We need the piece that carries a spray gun's paint cup. It screws into a steel socket, and the cup's plastic lid twists onto it.

Datum is the socket's top, upwards along the cup's axis. The socket has an M12 x 1 thread, 14 mm deep, and a floor at -15.6 mm. A PTFE washer lies there, 6 mm bore, 10 mm outside, squeezed to 1.3 mm; it has to take the tightening torque.

The lid's shoulder rests at 43.4 mm. Its spout, 13.84 mm across, reaches 11 mm down and must seal. Two opposite hooks, 6 mm wide, catch 7.25 mm below the shoulder, reaching in to 12 mm radius; above the catch they stand at 14.0 mm. Beside each, a stop fits the flank of a 13 mm wide lug. A rib in each hook, 2.47 mm radius, should click in by 0.4 mm.

A full cup weighs 8 N, centred 120 mm up. Paint, solvent; 8,000 a year.

Painters grip and wipe this piece at every colour change, so it is light 6061-T6, turned, milled and anodised.

The lower end presses the washer, while the 18 mm shoulder stops 0.4 mm above the socket. That gap puts the torque on the seal and allows retightening. Four flats, 16 mm across, take a spanner. With the gun on its side the cup bends the thread relief by 8 N x 120 mm / 100 mm³ = 10 MPa.

At the top two lugs, 13 mm wide and 27.4 mm across, give the hooks 1.7 mm of hold. They are 7 mm high, which leaves the hooks 0.25 mm of play. Between them the hub is 22.5 mm, so the turned hooks lift off freely. A 5 mm cutter leaves a 0.4 mm notch in each lug for the click.

The spout enters a 14 mm bore with a chamfered mouth. A 1.5 mm FFKM O-ring in a groove there is squeezed by about a fifth. Below it paint runs through 6.5 mm.

The part in FreeCAD (millimetres):

```python
"""Adapter. z counts up from its shoulder, 0.4 mm above the socket's top.

SOCKET_TOP and SOCKET_FLOOR count from the underside of the socket's flange.
"""

import FreeCAD as App
import Part
from FreeCAD import Vector

PORT_D = 12
PAINT_SEAL = (6, 10, 1.5)
SQUEEZE = 0.85                             # what is left of a seal's thickness once it is screwed down
TAKE_UP = 0.4                              # left under the shoulder, so that the seal takes the torque
SOCKET_TOP = 6.1
SOCKET_FLOOR = -9.5
ADAPTER_STUB = 12.8
ADAPTER_D = 18
LUG_LEVEL = 36
ADAPTER_TOP = 43
LUG_D = 27.4
LUG_WIDTH = 13
LUG_ROOT = 3
HUB_D = 22.5
SPOUT_D = 14
SPOUT_GROOVE = ADAPTER_TOP - 5
ADAPTER_AF, ADAPTER_FLATS = 16, (14, 24.5)
DETENT_D = 5
DETENT_DEPTH = 0.4
ADAPTER_END = SOCKET_FLOOR + PAINT_SEAL[2] * SQUEEZE - SOCKET_TOP - TAKE_UP

# Stations are (d, z)
OUTSIDE = [(10.6, ADAPTER_END), (10.6, -ADAPTER_STUB), (PORT_D, 0.7 - ADAPTER_STUB), (PORT_D, -1.6), (10.6, -1.6), (10.6, 0),
           (ADAPTER_D, 0), (ADAPTER_D, LUG_LEVEL), (LUG_D, LUG_LEVEL), (LUG_D, ADAPTER_TOP)]
BORE = [(6.5, ADAPTER_END), (6.5, ADAPTER_TOP - 14), (SPOUT_D, ADAPTER_TOP - 12),
        (SPOUT_D, SPOUT_GROOVE), (SPOUT_D + 2.2, SPOUT_GROOVE), (SPOUT_D + 2.2, SPOUT_GROOVE + 2), (SPOUT_D, SPOUT_GROOVE + 2),
        (SPOUT_D, ADAPTER_TOP - 0.5), (SPOUT_D + 1, ADAPTER_TOP)]

points = [Vector(d / 2, 0, z) for d, z in OUTSIDE + BORE[::-1]]
profile = Part.Face(Part.makePolygon(points + points[:1]))
adapter = profile.revolve(Vector(0, 0, 0), Vector(0, 0, 1), 360)

# Spanner flats
flats_height = ADAPTER_FLATS[1] - ADAPTER_FLATS[0]
square = Part.makeBox(ADAPTER_AF, ADAPTER_AF, flats_height,
                      Vector(-ADAPTER_AF / 2, -ADAPTER_AF / 2, ADAPTER_FLATS[0]))
square.rotate(Vector(0, 0, 0), Vector(0, 0, 1), 45)
flats = Part.makeCylinder(ADAPTER_D, flats_height, Vector(0, 0, ADAPTER_FLATS[0])).cut(square)
adapter = adapter.cut(flats)

# Lugs
lug_base = Vector(0, 0, LUG_LEVEL)
lug_height = ADAPTER_TOP - LUG_LEVEL
hub = Part.makeCylinder(HUB_D / 2, lug_height, lug_base)
bar = Part.makeBox(LUG_D + 2, LUG_WIDTH, lug_height,
                   Vector(-(LUG_D + 2) / 2, -LUG_WIDTH / 2, LUG_LEVEL))
lugs = hub.fuse(bar).removeSplitter()
roots = [e for e in lugs.Edges
         if e.BoundBox.ZLength > lug_height / 2 and abs(e.CenterOfMass.x) < HUB_D / 2 - 0.1]
lugs = lugs.makeFillet(LUG_ROOT, roots)
adapter = adapter.cut(Part.makeCylinder(LUG_D, lug_height, lug_base).cut(lugs))

# Detent flutes
flute_x = LUG_D / 2 - DETENT_DEPTH + DETENT_D / 2
for x in (flute_x, -flute_x):
    adapter = adapter.cut(Part.makeCylinder(DETENT_D / 2, lug_height, Vector(x, 0, LUG_LEVEL)))

result = adapter.removeSplitter()
Part.show(result)
```
